To put out a 10 kA short circuit, a breaker pole chops its arc into short pieces between thirteen identical plates, stacked at 1.7 mm pitch. With 52 to a breaker, 15.6 million are needed a year. Each plate stands between two plastic cheeks, 12.4 mm apart and 1.1 mm thick, and must hold in them by itself until the stack is in its housing. The cheeks have slots 5.92 x 0.76 mm at mid-length. The housing leaves 18.5 mm along the plate, and nothing may stand out behind the cheeks. The arc arrives from one end, at mid-width, and should be drawn into the stack instead of stopping at its edge.

Steel pulls an arc towards itself by the arc's own magnetic field, so the plate is blanked from DC01 strip and zinc plated against rust. At this number it must come off a press in one flat piece.

I choose 0.8 mm. It presses into the 0.76 mm slots and leaves gaps of 0.9 mm between plates. The body is 18 x 12.4 mm, and a lug 6 mm long on each side brings the width to 14.5 mm. The lugs enter the cheeks by 1.05 mm and end just below their outer faces.

The end that meets the arc has a notch 8 mm wide at its mouth. It narrows to 2 mm at 7 mm depth and its rounded end lies at 8.5 mm, just short of half way along the plate. The steel on both sides draws the arc down into it. Outer corners and notch are rounded to 0.4 mm, which spares the die.

CAD program (CadQuery, mm):

```python
"""Arc plate."""

import cadquery as cq

PITCH = 18
WALL = 1.5
PLAY = 0.2
PLATE_T = 0.8
PLATE_L = 18
LUG_L = 6
CHEEK_T = 1.1
PLATE_W = PITCH - 2 * (WALL + PLAY + CHEEK_T)

notch = (
    cq.Workplane("XY")
    .polyline([(PLATE_L / 2, 4), (2, 1), (0, 0), (2, -1), (PLATE_L / 2, -4)])
    .close()
    .extrude(PLATE_T)
)

plate = (
    cq.Workplane("XY")
    .rect(PLATE_L, PLATE_W)
    .extrude(PLATE_T)
    .union(cq.Workplane("XY").rect(LUG_L, PLATE_W + 2 * CHEEK_T - 0.1).extrude(PLATE_T))
    .cut(notch)  # the notch draws the arc in
    .edges("|Z")
    .filter(
        lambda e: abs(abs(e.Center().x) - LUG_L / 2) > 0.01
        or abs(e.Center().y) > PLATE_W / 2 + 0.5
    )
    .fillet(0.4)
)

result = plate
```
